A steel ring slides inside the rear sleeve of a hammer chuck, and a spring always pushes it rearward. This part closes the sleeve behind it, for good. Zero is a shoulder inside the sleeve, facing the rear.
- The sleeve is PA6-GF30. The shoulder is 45.3 mm inside. Behind it the bore is 46.5 mm for 1.5 mm, then 47.1 mm and widening to the mouth at 7.5 mm.
- The steel ring's flange, 44.7 mm across, bears on this part at zero. Its 31.3 mm lip reaches 2 mm further back and must pass freely.
- The spring gives 25 to 36 N. If the steel ring jams, a hand can pull with 250 N, which also pushes this part out of the mouth.
- It must not loosen under vibration, grease or dust.
- Assembly is at a bench, 60,000 times a year.

The load pushes the part away from its shoulder, so the joint alone must hold. A snap fit would need a groove that the sleeve's stiff resin cannot be stripped from, and screws have no room. An ultrasonic weld takes seconds and cannot shake loose. It needs the same resin on both sides, hence PA6-GF30.

The ring is 46.8 mm outside, 0.3 mm larger than the sleeve's narrow bore. That excess melts over 1.5 mm as the ring sinks to the shoulder. The weld has π × 46.8 × 1.5 = 220 mm², so 250 N shears it with 1.1 MPa.

A 39 mm bore clears the lip by almost 4 mm all round. With its front edge rounded, it leaves 2.35 mm of bearing under the flange. The section is a plain 2.5 mm thick, moulded in a straight-pull tool. The gate is in the bore, where its mark touches nothing; the rear face stays flat for the welding horn, which presses there.

The model, in CadQuery:

```python
"""Ring retainer."""

import cadquery as cq

EDGE = 0.5
RETAINER_BORE_R, RETAINER_R, RETAINER_T = 19.5, 23.4, 2.5


ring = (
    cq.Workplane("XY")
    .circle(RETAINER_R)
    .circle(RETAINER_BORE_R)
    .extrude(RETAINER_T)
    .faces("<Z")
    .edges(cq.selectors.RadiusNthSelector(0))
    .fillet(EDGE)
)

result = ring
```
